- Upper surface of a drone's left wing panel, from 131 to 1,030 mm off the centre line.
- Datum: the leading edge at the centre line; x outboard, y aft. Leading edge y = 0.06x, trailing edge y = 329 - 0.042x.
- Inner face: upper half of a four-digit section, 4% camber, 11.3% thick.
- Glued below: ribs at x = 134, 308, 337, 466, 548, 735 and 923, and the lower skins at nose and tail.
- Also glued below: 8 mm tubes along the nose; a web from x = 543, y = 146 to x = 928, y = 126; a spar from x = 550 to 921, 10 mm ahead of the aileron's hinge line; the aileron's hinge block, outboard of the last rib; the block that takes the latch screws; and the wing tip's spigot, which reaches 8 mm in.
- A 25 mm boom tube at x = 322 touches the leading edge and rises through this surface behind y = 245.
- Aileron: from x = 529.5, 384.5 mm long, hinged 44 mm ahead of the trailing edge.
- Latch screws at x = 152, 163 and 174, y = 137.
- Air load: 460 Pa mean over the wing at 3 g. Sun and rain.
- 200 a year.

The surface must be smooth, light and true to the section over 0.9 m. Sheet ASA, formed in a hollow tool and routed, gives that in one piece and stands sunlight. Printing would need several joints across the span. The hollow tool shapes the outer face, where the air flows.

The wall is 1 mm. The ribs, the web and the aileron's spar hold its shape, and the air load of a few hundred pascals is small. It runs past the boom in one piece, so the upper side ties the inner and outer parts of the panel together.

The router then cuts what the neighbours need:

- a notch 20 mm wide where the boom meets the leading edge;
- a slot from y = 245 to the trailing edge, widening to 26.4 mm, where the boom comes through;
- the aileron's bay, starting 6 mm ahead of the hinge line;
- three 2.5 mm holes for the latch.

The trailing edge is trimmed by 0.5 mm.

The model, in build123d:

```python
"""Left upper skin."""

import math
from collections import namedtuple
from build123d import *

SEAM = 0.154  # bond line between two skins
BOND = 0.16  # bond line between a skin and what lies inside it
PLY = 3  # frames and ribs, of birch aircraft plywood
COVER_GAP = 0.4
Panel = namedtuple("Panel", "lead sweep trail trail_sweep camber thick skin")
WING = Panel(0, 0.06, 329, -0.042, 0.04, 0.113, 1)
EDGE_TRIM = 0.5
WING_Y, WING_Z, INCIDENCE, ANHEDRAL = 349, 283.5, 3, 1
ROOT_X, TIP_X, ROOT_GAP = 130, 1030, 0.3  # where the wing parts from the fuselage
ROOT_TRAVEL = 1.2  # how far the latched wing can be pushed in before skins and plugs meet
RIB_X = {"stub": 128.2, "root": 134, "inner boom": 308, "outer boom": 336.6, "servo": 466, "aileron": 548, "middle": 735, "end": 923}
WEB_LINE, WEB_T = ((604, 143), (858, 130)), 1.5  # its tongue shows in the lower skin
WING_LATCH_Y = 137
LATCH_W = 12
LATCH_L = 50
LATCH_HOLES = (22, 33, 44)
CONTROLLER_AT = (241, 150.5)
CONTROLLER_COVER = (120, 81)
SERVO_AT = (505, 251)
SERVO_COVER = [(-32, -39), (32, -39), (32, 1), (21, 1), (21, 39), (-32, 39)]
COVER_T, LEDGE = 1, 4
FLAP_CHORD = 44
AILERON_X = 529.5
AILERON_L = 384.5
AILERON_Z = 5
AILERON_GAP = 5.5
BOOM_X = 322
BOOM_Z = 267
BOOM_Y = (366, 672)
WING_AT = Pos(0, WING_Y, WING_Z) * Rot(0, ANHEDRAL, 0) * Rot(-INCIDENCE, 0, 0)
CUT = Mode.SUBTRACT


def curve(points):
    return Edge.make_spline([Vector(*p) for p in points], parameters=list(range(len(points))))


def ring(*sides):
    """A closed wire through runs of points; gaps between the runs are bridged straight."""
    edges = []
    for run, after in zip(sides, sides[1:] + sides[:1]):
        if len(run) > 1:
            edges.append(curve(run))
        if math.dist(run[-1], after[0]) > 1e-6:
            edges.append(Edge.make_line(run[-1], after[0]))
    return Wire(edges)


def sheet_of(*sides):
    """The flat face inside such a ring, looking up."""
    face = Face(ring(*sides))
    return face if face.normal_at().Z > 0 else -face


def polygon(*corners):
    return sheet_of(*([c] for c in corners))


def moved(frame, point):
    return tuple((frame * Pos(*point)).position)


def heading(frame, way):
    return tuple(Vector(moved(frame, way)) - frame.position)


def handed(part, hand):
    return part if hand > 0 else mirror(part, Plane.YZ)


def facet(surface, x, y, w, l, side):
    """A flat seat, w by l, that just clears surface(x, y) on its upper (1) or lower (-1) side. Its z points away from the surface."""
    spots = [Vector(x + w * i / 4, y + l * j / 4, surface(x + w * i / 4, y + l * j / 4)) for i in range(-2, 3) for j in range(-2, 3)]
    along, aft = spots[22] - spots[2], spots[14] - spots[10]
    normal = along.cross(aft).normalized() * side
    return Plane(spots[12] + normal * max((p - spots[12]).dot(normal) for p in spots), along, normal).location


def through(sketch, reach=120):
    """Cuts a sketch through the piece being built, square to its parting."""
    extrude(sketch, amount=reach, both=True, dir=(0, 0, 1), mode=CUT)


def crossing(inside, near, far):
    """Where inside() stops being true between near and far."""
    for _ in range(22):
        mid = (near + far) / 2
        near, far = (mid, far) if inside(mid) else (near, mid)
    return near


def pane(w, l, r):
    face = Face.make_rect(w, l)
    return face.fillet_2d(r, face.vertices())


def lead_y(panel, x):
    return panel.lead + panel.sweep * x


def trail_y(panel, x):
    return panel.trail + panel.trail_sweep * x


def foil_point(panel, x, side, inset, u):
    """A NACA four-digit section is the inside of the skin; u runs from 0 at the nose to 1 at the trailing edge."""
    nose = lead_y(panel, x) + panel.skin
    chord = trail_y(panel, x) - nose

    def inner(u):
        s = u * u
        camber = (0.8 * s - s * s) / 0.16 if s < 0.4 else (0.2 + 0.8 * s - s * s) / 0.36
        half = 0.2969 * u - 0.126 * s - 0.3516 * s ** 2 + 0.2843 * s ** 3 - 0.1036 * s ** 4
        return Vector(x, nose + s * chord, chord * (panel.camber * camber + side * 5 * panel.thick * half) + side * SEAM / 2)

    way = (inner(u + 1e-4) - inner(u - 1e-4)).normalized()
    return tuple(inner(u) + Vector(0, -way.Z, way.Y) * side * (panel.skin - inset))


def foil(panel, x, side, inset=0, end=1.0):
    return [foil_point(panel, x, side, inset, end * k / 24) for k in range(25)]


def foil_u(panel, x, y, side, inset):
    return crossing(lambda u: foil_point(panel, x, side, inset, u)[1] < y, 0, 1)


def foil_z(panel, x, y, side, inset=0):
    return foil_point(panel, x, side, inset, foil_u(panel, x, y, side, inset))[2]


def skin(panel, side, x0, x1):
    return Solid.make_loft([ring(foil(panel, x, side), foil(panel, x, side, panel.skin)[::-1]) for x in (x0, x1)], True)


def trailing_trim(panel, x0, x1):
    return polygon(*((x, trail_y(panel, x) - EDGE_TRIM) for x in (x0 - 20, x1 + 20)), (x1 + 20, panel.trail + 20), (x0 - 20, panel.trail + 20))


def skin_seat(panel, x, y, w, l, side, inset):
    """A flat seat outside the skin (inset 0) or inside it."""
    return facet(lambda x, y: foil_z(panel, x, y, side, inset), x, y, w, l, -side if inset else side)


HINGE_IN_WING = (Pos(AILERON_X, trail_y(WING, AILERON_X) - FLAP_CHORD, AILERON_Z) * Rot(0, 0, math.degrees(math.atan(WING.trail_sweep)))
                 * Rot(-math.degrees(math.atan(AILERON_Z / FLAP_CHORD)), 0, 0))


def latch_seat(panel, root, y, side):
    """Where a latch lies on its panel: at the parting, x outboard, z out of the skin."""
    return skin_seat(panel, root + LATCH_L / 2, y, LATCH_L, LATCH_W, side, 0) * Pos(-LATCH_L / 2, 0, 0.02)


WING_LATCH_SEAT = latch_seat(WING, ROOT_X, WING_LATCH_Y, 1)


def latch_holes(seat):
    return [moved(seat, (x, 0, -0.5))[:2] for x in LATCH_HOLES]


CONTROLLER_SEAT = skin_seat(WING, *CONTROLLER_AT, *(v + 2 * LEDGE for v in CONTROLLER_COVER), -1, WING.skin + BOND)
SERVO_SEAT = skin_seat(WING, *SERVO_AT, 72, 86, -1, WING.skin + BOND)
SKIN_ROOT = ROOT_X - ROOT_GAP + ROOT_TRAVEL
WING_SKINS = {"upper": (1, SKIN_ROOT, TIP_X), "inner lower": (-1, SKIN_ROOT, RIB_X["inner boom"] + PLY / 2 - 0.1),
              "outer lower": (-1, RIB_X["outer boom"] - PLY / 2 + 0.1, TIP_X)}


def flap_cut(hinge, start, end, ahead=4.5):
    """The opening in a skin for a control surface."""
    flat = Pos(hinge.position.X, hinge.position.Y) * Rot(0, 0, math.degrees(math.atan2(*heading(hinge, (1, 0, 0))[1::-1])))
    return flat * Pos((start + end) / 2, 50 - ahead) * pane(end - start, 100, 1.6)


def in_plan(seat, sketch):
    return Pos(*moved(seat, (0, 0, -COVER_T / 2))[:2]) * sketch


def servo_cover_outline(grow):
    with BuildSketch() as outline:
        add(polygon(*SERVO_COVER))
        fillet(outline.vertices(), 2.5)
        if grow:
            offset(amount=grow)
    return outline.sketch


def wing_skin_cuts(name):
    side, x0, x1 = WING_SKINS[name]
    opening = servo_cover_outline(COVER_GAP + 0.1)
    boom_x = moved(WING_AT.inverse(), (BOOM_X, BOOM_Y[1], BOOM_Z))[0]
    with BuildSketch() as cuts:
        add(trailing_trim(WING, x0, x1))
        if name != "inner lower":
            add(flap_cut(HINGE_IN_WING, -2, AILERON_L + AILERON_GAP, 6 if side > 0 else 4.5))
        if name == "upper":
            with Locations(*latch_holes(WING_LATCH_SEAT)):
                Circle(1.25)
            with Locations((boom_x + 0.2, lead_y(WING, boom_x) - 8)):
                RectangleRounded(20, 22.5, 3.5)  # the boom leaves the leading edge
            with BuildLine(Pos(boom_x, 0)):  # and rises through the skin ahead of the trailing edge
                ThreePointArc((-7, 250), (0, 245), (7, 250))
                Polyline((7, 250), (13.2, 268), (13.2, WING.trail + 10), (-13.2, WING.trail + 10), (-13.2, 268), (-7, 250))
            make_face()
        elif name == "inner lower":
            add(in_plan(CONTROLLER_SEAT, pane(*(v + 2 * COVER_GAP for v in CONTROLLER_COVER), 3)))
        else:
            add(in_plan(SERVO_SEAT, opening))
            with Locations((AILERON_X, SERVO_AT[1] + 24)):
                RectangleRounded(9, 48, 1.6)  # joins the servo's opening to the aileron's
            a, b = (Vector(*p) for p in WEB_LINE)
            SlotCenterPoint((a + b) / 2, b, WEB_T + 0.3)
    return cuts.sketch


name = "upper"
hand = 1

cuts = wing_skin_cuts(name)
with BuildPart() as part:
    add(skin(WING, *WING_SKINS[name]))
    through(cuts)

result = handed(part.part, hand)
```
